This is the pivot between a gripper's finger and its jaw, on a robot that works in rain and mud. Measure from the finger's mid-plane.

The finger's tip is 8 mm wide with a 5 mm hole. The jaw forks round it, with cheeks from 4.2 to 9.3 mm on both sides, also bored 5 mm. From 9.5 mm outward, flat links sweep right across the hole as the jaws close, so nothing may stand out there.

The jaw swings about 62° on the finger, slowly. The pivot carries up to 400 N when the jaws clamp hard. It should stay with the jaw and turn in the finger. There are two to a robot and 40 robots a year.

The sweeping links rule out a head, a clip or a split pin. What remains is a plain pin, bonded into the jaw's cheeks with retaining compound.

It is 18.4 mm long and so ends 0.1 mm inside each cheek and 0.3 mm short of the links. The diameter is 4.96 mm, which leaves 0.04 mm in the 5 mm holes: room for the compound in the jaw, and play to turn in the finger.

Strength is ample. In double shear, 400 N over two sections of 19.3 mm² gives 10 MPa. The pressure in the finger's 8 mm is also 10 MPa, and the movement is slow.

Rust would seize the joint, so the pin is stainless. Grade 303 cuts freely, and the pin is turned from bar and parted off. Both ends have 0.5 mm chamfers to lead it through three holes in line.

The model, in FreeCAD:

```python
"""Crank pin. z runs along it from one end; the finger's mid-plane is at z = 9.2."""

import FreeCAD as App
import Part
from FreeCAD import Vector

PLAY = 0.04
LEAD = 0.5
GUIDE_Z = 9.5

CRANK_PIN = (5 - PLAY, 2 * GUIDE_Z - 0.6)  # diameter, length

d, length = CRANK_PIN
p = Part.makeCylinder(d / 2, length)

# a lead-in on each end
p = p.makeChamfer(LEAD, [e for e in p.Edges if isinstance(e.Curve, Part.Circle)])

result = p
Part.show(result)
```
